A plastic box with the battery and electronics of a pool cleaner works under water and may be opened by a dealer some years later. Its lid needs a seal; 30,000 a year.

Datum: the box's rim, z = 0, where the flat lid comes to rest.

- Reference line: a rectangle of 258 × 146 mm with 14 mm corner radii.
- A groove follows it, from 1.2 mm inside the line to 3 mm outside, 2.8 mm deep.
- The lid is drawn down to the rim by 16 screws of 3.5 mm in plastic, up to 66 mm apart.
- Tight at 25 kPa in use and 50 kPa in the factory's test.
- Chlorinated or salt water outside. It must still spring back after years under load.

Years of standing compression ask for a material with little set, hence silicone. It is pressed as one closed ring, so there is no joint to leak.

The section is 2.6 mm wide and 3.5 mm high. The lid squeezes it to the groove's 2.8 mm, which is 20%. That leaves travel for a flange that bows a little between screws, without asking much of threads in plastic.

Rubber does not compress in volume, so it needs room to spread. The section is 9.1 mm² in a groove of 11.8 mm², a fill of 77%. The ring lies in the middle of the groove, with 0.8 mm free on each side. The lid can therefore reach the rim, and the rim sets the squeeze.

The mould parts halfway up the section, so the flash line stays off both sealing faces.

The model, in build123d:

```python
"""Box gasket, not yet squeezed. Here the box's rim lies at z = 122 and the groove's floor at z = 119.2."""

import functools
import math
from build123d import *

ADD = Mode.ADD
CUT = Mode.SUBTRACT
BOX_X = 129
BOX_Y = (40, 186)
GROOVE_Z = 119.2


def span(u0, u1, v0, v1, radius=0):
    return [(u0, v0, radius), (u1, v0, radius), (u1, v1, radius), (u0, v1, radius)]


def outline(corners, inset=0.0):
    """A closed wire through corners (u, v) or (u, v, radius), moved inward by inset."""
    if sum(a[0] * b[1] - a[1] * b[0] for a, b in zip(corners, corners[1:] + corners[:1])) < 0:
        corners = corners[::-1]
    points, bends, edges = [Vector(*c[:2]) for c in corners], [], []
    for k, corner in enumerate(corners):
        come, go = (points[k] - points[k - 1]).normalized(), (points[(k + 1) % len(points)] - points[k]).normalized()
        turn, inward = math.atan2(come.cross(go).Z, come.dot(go)), Vector(0, 0, 1).cross(come + go).normalized()
        tip, hand = points[k] + inward * (inset / math.cos(turn / 2)), math.copysign(1, turn)
        radius = max(corner[2] - hand * inset, 0.2) if corner[2:] and corner[2] else 0
        reach = radius * abs(math.tan(turn / 2))
        bends.append((tip - come * reach, tip + inward * (hand * radius * (1 / math.cos(turn / 2) - 1)), tip + go * reach))
    for bend, after in zip(bends, bends[1:] + bends[:1]):
        edges += ([Edge.make_three_point_arc(*bend)] if bend[0] != bend[2] else []) + [Edge.make_line(bend[2], after[0])]
    return Wire(edges)


def drafted(shape, start, end, draft=1.0, plane=Plane.XY, inset=0.0):
    """Corners, or a function that gives a wire for an inset, extruded from start to end; it narrows toward end by the draft."""
    wire = shape if callable(shape) else functools.partial(outline, shape)
    if not draft:
        return Solid.extrude(plane.offset(start) * Face(wire(inset)), plane.z_dir * (end - start))
    return Solid.make_loft([plane.offset(start) * wire(inset), plane.offset(end) * wire(inset + abs(end - start) * math.tan(math.radians(draft)))], ruled=True)


def pad(shape, start, end, draft=1.0, plane=Plane.XY, inset=0.0, mode=ADD):
    """Adds, cuts or keeps a drafted extrusion."""
    add(drafted(shape, start, end, draft, plane, inset), mode=mode)


def box_plan():
    return span(-BOX_X, BOX_X, *BOX_Y, 14)


with BuildPart() as gasket:
    pad(box_plan(), GROOVE_Z, GROOVE_Z + 3.5, 0, inset=-2.2)
    pad(box_plan(), GROOVE_Z, GROOVE_Z + 3.5, 0, inset=0.4, mode=CUT)

result = gasket.part
```
